In a small spray pump, a rubber impeller needs a rigid core to pass on the motor's torque. The shaft is 6 mm with a flat 2.5 mm from its axis; the hub must slide on and off it by hand. The impeller is 18 mm wide, has a hexagonal hole 9 mm across flats, and must neither slip nor creep along the hub. Both sit in a chamber 18 mm deep, whose ends the hub must not rub. Torque is 0.21 N m in work and 0.5 N m at a start, at 3,600 rpm in pesticide solution, and 6,000 hubs are needed a year.

Here a sliding fit on steel and a tight fit in rubber meet in one small piece. PBT-GF30 is stiff, hardly swells in water, and can be moulded to size without later work.

The outside is a hexagon, 9.4 mm across flats at one end and about 9.1 mm at the other. It is larger than the rubber's hole all along, so the impeller grips it, and the taper helps both the mould and the pressing-in.

The hole is a D that tapers the same way, from 6.36 mm to just over 6 mm. It starts easily on the shaft and fits closely at its narrow end, where the flat takes most of the torque. With equal tapers the wall beside the round part stays at 1.5 mm throughout. The length is 17.8 mm, which leaves 0.1 mm at each end of the chamber.

The part in OpenSCAD (millimetres):

```openscad
// Impeller hub.

$fn = 96;
eps = 0.01;

PUMP_L = 22;

IMPELLER_L = PUMP_L - 4;
IMPELLER_HEX = 9;
HUB_PLAY = 0.1;  // at each end of the rigid hub; the rubber wipes both ends of the chamber

TAPER = 0.52;  // draft angle, narrowing upward from z = 0
BORE_D = 6.36;
BORE_FLAT = 2.68;  // from the axis to the flat of the D

// How far a drafted wall has moved inward at height z.
function inset(z) = z * tan(TAPER);

module hexagon_pad(across, h) {
    cylinder(h = h, r1 = across / sqrt(3), r2 = (across - 2 * inset(h)) / sqrt(3), $fn = 6);
}

module d_pocket(d, flat, z0, z1) {
    intersection() {
        translate([0, 0, z0])
            cylinder(h = z1 - z0, r1 = d / 2 - inset(z0), r2 = d / 2 - inset(z1));
        rotate([90, 0, 0])
            linear_extrude(height = 2 * d, center = true)
                polygon([
                    [-d, z0 - 1],
                    [flat - inset(z0 - 1), z0 - 1],
                    [flat - inset(z1 + 1), z1 + 1],
                    [-d, z1 + 1]
                ]);
    }
}

difference() {
    hexagon_pad(IMPELLER_HEX + 0.4, IMPELLER_L - 2 * HUB_PLAY);
    d_pocket(BORE_D, BORE_FLAT, -eps, IMPELLER_L);
}
```
